Please design the right arm of a museum robot, a smooth flipper that gestures and carries nothing. Five a year, indoors, white.

Datum: the shoulder axis at the hub's face; outward is away from the body. The hub has a flange 80 across and a spigot 45.9 across, 29 long, with flats 38 apart facing ahead and behind. Each flat has an M6 thread 14 out from the face; the rear one is reachable.

The tip should hang about 380 below the axis. The arm swings 20° back and 70° forward. The body's side lies 16 inward of the datum at axis height, 16 outward at 193 below and 60 outward at 350 below. Stay within 148 outward, where the bumper ends, and under 110 above the axis, where the head turns.

Children pull the tip with 150 N in any direction. At the end stops, that is 57 N m about the axis.

A closed, curved hollow with a socket inside would need a costly split mould, so for five a year I print it in nylon powder and paint it. The skin is 2.5 mm. It is laid out turned by 52°, as it lies in the printer.

The hub's flange sits in a recess 82 across. Behind it a boss, 62 across and 30 deep, takes the spigot and its flats. On the flats, 57 N m gives a peak pressure of about 18 MPa, under half of what PA12 bears. The socket opens into the hollow, so loose powder gets out.

A sideways pull would tear the boss from a thin skin. Two webs of 3 mm, 27 ahead of and behind the axis, tie it to both skins. They run out 150 below the axis in a curved notch instead of ending abruptly.

One M6 screw from behind keeps the arm on. Its 9 mm hole takes a steel sleeve, so the clamping force does not creep away in nylon.

CAD program (FreeCAD, mm):

```python
"""Right arm. The x axis is the shoulder's axis. x = 0 is the robot's middle, so the hub's face lies at x = -152, and outward is -x."""

import math

import FreeCAD as App
import Part
from FreeCAD import Vector


def place(origin, z, x):
    return App.Placement(origin, App.Rotation(x, z.cross(x), z, "ZXY"))


def across(x, y, z):
    """A frame whose z points to the robot's left and whose y points up."""
    return place(Vector(x, y, z), Vector(1, 0, 0), Vector(0, 1, 0))


def facing(x, y, z, way=-1):
    """A frame whose z points ahead (or back, with way 1) and whose y points up."""
    return place(Vector(x, y, z), Vector(0, way, 0), Vector(-way, 0, 0))


def sin(degrees):
    return math.sin(math.radians(degrees))


def cos(degrees):
    return math.cos(math.radians(degrees))


BOND = 0.1
REAR = 1
SHOULDER_Y = 28
SHOULDER_Z = 688
ARM_ROWS = [(305, 242, 243, 244, -34, 0, 0), (312, 237, 243, 249, -30, 27, 4), (332, 230, 241, 256, -17, 49, 9), (370, 221, 237, 264, 8, 67, 16), (425, 208, 229, 271, 33, 80, 19),
            (495, 191, 213, 273, 47, 86, 17), (570, 174, 195, 265, 50, 86, 11), (640, 158, 177, 247, 42, 81, 4), (690, 151, 166, 224, 33, 72, 0), (725, 148, 159, 202, 29, 60, 0),
            (750, 146, 153, 180, 27, 44, 0), (765, 145, 149, 161, 25, 26, 0), (772, 145, 146, 147, 24, 0, 0)]
ARM_WALL, ARM_NEST = 2.5, 52  # the arm lies aslant in the printer's room
ARM_SEAT, ARM_BOSS, ARM_BOSS_HIGH, ARM_PAD = 152, 62, 30, 6
ARM_RIB_T, ARM_RIB_Y, ARM_RIB_END, ARM_RIB_NOTCH, ARM_RIB_LEAN = 3, 27, (218, -150), (44, 130), 12  # two webs tie the socket to both skins, and run out in a notch
ARM_SCREW_X, ARM_SCREW_R, ARM_SCREW_WAY, ARM_SLEEVE, HUB_FLATS = 166, 27, 11, 9, 38
HUB_D = 80
HUB_SPIGOT = 46


def faired(rows, girth=1, first=None, last=None):
    """A smooth run through rows, as a function of the share of its length. first, last: the columns that are stationary at that end."""
    steps = [math.hypot(b[0] - a[0], b[girth] - a[girth]) for a, b in zip(rows, rows[1:])]
    rates = [[(v - u) / h for u, v in zip(a, b)] for a, b, h in zip(rows, rows[1:], steps)]
    slopes = [list(rates[0]), *([(p * k + q * h) / (h + k) for p, q in zip(a, b)] for a, b, h, k in zip(rates, rates[1:], steps, steps[1:])), list(rates[-1])]
    for end, columns in ((0, first), (-1, last)):
        for column in columns or ():
            slopes[end][column] = 0
    run = [0]
    for step in steps:
        run.append(run[-1] + step)

    def row(share):
        k = min(max(sum(r <= share * run[-1] for r in run) - 1, 0), len(steps) - 1)
        h = steps[k]
        t = (share * run[-1] - run[k]) / h
        return [(1 + 2 * t) * (1 - t) ** 2 * a + t * (1 - t) ** 2 * h * p + t * t * (3 - 2 * t) * b + t * t * (t - 1) * h * q for a, b, p, q in zip(rows[k], rows[k + 1], slopes[k], slopes[k + 1])]

    return row


arm_row = faired(ARM_ROWS, 5, (0,), (0,))


def normal(point, share, turn):
    return (point(share, turn + 0.5) - point(share, turn - 0.5)).cross(point(share + 0.001, turn) - point(share - 0.001, turn)).normalize()


def lofted(point, shares, inset, around, at):
    """A solid through closed sections of a surface, inset along its normal."""
    wires = []
    for share in shares:
        points = [point(share, 360 * k / around) - normal(point, share, 360 * k / around) * inset for k in range(around)]
        if share in (shares[0], shares[-1]):
            level = sum(q.z for q in points) / around
            points = [Vector(p.x, p.y, level) for p in points]
        curve = Part.BSplineCurve()
        curve.interpolate(Points=[at.multVec(p) for p in points], PeriodicFlag=True, Parameters=[float(k) for k in range(around + 1)])
        wires.append(Part.Wire([curve.toShape()]))
    return Part.makeLoft(wires, True, False, False, 8)


def arm_point(share, turn):
    z, inner, edge, outer, y, half, toe = arm_row(share)
    u = -sin(turn)
    return Vector(edge + toe * cos(turn) + u * ((outer - inner) / 2 + (outer + inner - 2 * edge) / 2 * u), y - SHOULDER_Y + half * cos(turn), z - SHOULDER_Z)


def sunk(shape, at, d, deep, above=0):
    hole = Part.makeCylinder(d / 2, deep + above, Vector(0, 0, -deep))
    hole.Placement = at
    return shape.cut(hole)


def make_web():
    x, y = ARM_RIB_END
    width, height = ARM_RIB_NOTCH
    notch = Part.Ellipse(Vector(0, height / 2, 0), Vector(-width / 2, 0, 0), Vector(0, 0, 0)).toShape()
    notch.Placement = App.Placement(Vector(x, y, 0), App.Rotation(Vector(0, 0, 1), ARM_RIB_LEAN))
    sheet = Part.makePlane(ARM_SEAT, SHOULDER_Z, Vector(x - ARM_SEAT / 2, y, 0))
    profile = sheet.cut(Part.Face(Part.Wire([notch]))).Faces[0]
    return profile.extrude(Vector(0, 0, ARM_RIB_T / 2)).fuse(profile.extrude(Vector(0, 0, -ARM_RIB_T / 2))).removeSplitter()


def make_left_arm():
    """Its socket takes the hub's two flats. A screw from behind clamps its steel sleeve to one of them, and keeps it on. Two webs lead a sideways pull into both skins."""
    nest = App.Placement(Vector(0, 0, 0), App.Rotation(Vector(1, 0, 0), ARM_NEST))
    seat, screw = nest * across(ARM_SEAT, 0, 0), nest * facing(ARM_SCREW_X, 0, 0, REAR)

    room = lofted(arm_point, [0.1 + 0.79 * k / 20 for k in range(21)], ARM_WALL, 24, nest)
    room = sunk(room, seat, ARM_BOSS, 10, ARM_BOSS_HIGH)
    room = sunk(room, seat, HUB_D + 8, 10, ARM_PAD)
    room = sunk(room, screw, ARM_SCREW_WAY + 7, 0, 100)
    for y in (-ARM_RIB_Y, ARM_RIB_Y):
        web = make_web()
        web.Placement = nest * facing(0, y, 0)
        room = room.cut(web)

    arm = lofted(arm_point, [0.008 + 0.984 * (1 - cos(180 * k / 32)) / 2 for k in range(33)], 0, 24, nest)
    pad = Part.makeCylinder(HUB_D / 2 - 4, 10)
    pad.Placement = seat
    arm = arm.fuse(pad).cut(room)
    arm = sunk(arm, seat, HUB_D + 2, 20)

    deep = ARM_BOSS_HIGH + 3
    flats = HUB_FLATS + 2 * BOND
    socket = Part.makeCylinder(HUB_SPIGOT / 2 + BOND, deep, Vector(0, 0, -1))
    socket = socket.common(Part.makeBox(flats, ARM_BOSS, deep, Vector(-BOND - flats / 2, -ARM_BOSS / 2, -1)))
    socket.Placement = seat
    arm = arm.cut(socket)

    arm = sunk(arm, screw, ARM_SLEEVE, 0, ARM_SCREW_R)
    arm = sunk(arm, screw * App.Placement(Vector(0, 0, ARM_SCREW_R), App.Rotation()), ARM_SCREW_WAY, 0, 100)
    return arm.removeSplitter()


piece = make_left_arm()

result = piece.mirror(Vector(0, 0, 0), Vector(1, 0, 0))
Part.show(result)
```
